A laser scanner has to hang behind the front panel of an indoor robot, level and at a fixed height.

- The scanner weighs 110 g and is 55.6 mm square, with four M2.5 threads in its underside on a 43 mm square.
- Its centre is 33.5 mm behind the panel's inner face. All heights count from its underside.
- The panel is 3 mm plastic with two 4.5 mm holes, 36 mm apart and 18 mm below that level, for M4 screws driven from outside.
- Another sensor sits behind the panel from 47 mm below that level downward.
- Nobody can hold a nut behind the panel once the base is closed.
- Allow for jolts of 3 g, about 3.2 N.
- Yearly need: 20.

The scanner needs a level seat and the panel an upright one, 90 degrees apart. One fold in 2 mm aluminium sheet gives both, and laser cutting places all the holes without a tool.

The seat is 60 mm wide, slightly more than the scanner, with four 2.9 mm holes on the 43 mm square. The leg turns down against the panel and ends 30 mm below the seat's top, 17 mm clear of the other sensor. Its two 5.4 mm holes take M4 clinch nuts, so the screws can be driven from outside with nothing to hold behind.

A jolt bends the leg with 3.2 x 33.5 = 107 N mm. Across the two nut holes, 49 mm of width remain, and the stress is about 3 MPa. Thinner sheet would carry that too, but 2 mm gives the clinch nuts a firm seat.

CAD program (FreeCAD, mm):

```python
"""Scanner bracket.

The origin is below the scanner's centre, on the seat's underside, with the panel toward +y. The scanner's underside, from which the brief counts heights, is at z = 2.
"""

import math
import FreeCAD as App
import Part
from FreeCAD import Vector

SIDES = (1, -1)
CLEAR = {2.5: 2.9, 3: 3.4, 4: 4.5, 5: 5.5}  # ISO 273, medium
CLINCH_HOLE = 5.4
LONG_FACE = 260
SHORT_FACE = 178
SHORT_OUT = (2 * LONG_FACE + SHORT_FACE) / (2 * math.sqrt(3))
SCANNER_Y = 168
SCANNER_BOLTS = 43
SHEET_T, PERCH_W, PERCH_LEG, PERCH_BOLTS, PERCH_BOLT_DOWN = 2, 60, 30, 36, 18  # the scanner's bracket


def scanner_bracket_sheet():
    t = SHEET_T
    start = SHORT_OUT - SCANNER_Y - 2 * t
    back = -PERCH_W / 2
    bottom = t - PERCH_LEG

    def point(y, z):
        return Vector(-PERCH_W / 2, y, z)

    def bend(r):
        c = r * math.sqrt(0.5)
        return Part.Arc(point(start, r - t), point(start + c, c - t), point(start + r, -t)).toShape()

    # the perch, the fold and the leg, seen from the side
    outline = Part.Wire([
        Part.makeLine(point(back, 0), point(start, 0)),
        bend(t),
        Part.makeLine(point(start + t, -t), point(start + t, bottom)),
        Part.makeLine(point(start + t, bottom), point(start + 2 * t, bottom)),
        Part.makeLine(point(start + 2 * t, bottom), point(start + 2 * t, -t)),
        bend(2 * t),
        Part.makeLine(point(start, t), point(back, t)),
        Part.makeLine(point(back, t), point(back, 0)),
    ])
    sheet = Part.Face(outline).extrude(Vector(PERCH_W, 0, 0))

    # the outer corners of the perch and the leg
    corners = []
    for e in sheet.Edges:
        c = e.CenterOfMass
        at_side = abs(abs(c.x) - PERCH_W / 2) < 1e-4
        at_end = abs(c.y - back) < 1e-4 or abs(c.z - bottom) < 1e-4
        if at_side and at_end:
            corners.append(e)
    sheet = sheet.makeFillet(4, corners)

    holes = [
        Part.makeCylinder(CLEAR[2.5] / 2, t + 2, Vector(sx * SCANNER_BOLTS / 2, sy * SCANNER_BOLTS / 2, -1))
        for sx in SIDES
        for sy in SIDES
    ]
    holes += [
        Part.makeCylinder(
            CLINCH_HOLE / 2,
            t + 2,
            Vector(s * PERCH_BOLTS / 2, start + t - 1, t - PERCH_BOLT_DOWN),
            Vector(0, 1, 0),
        )
        for s in SIDES
    ]
    return sheet.cut(holes)


result = scanner_bracket_sheet()
Part.show(result)
```
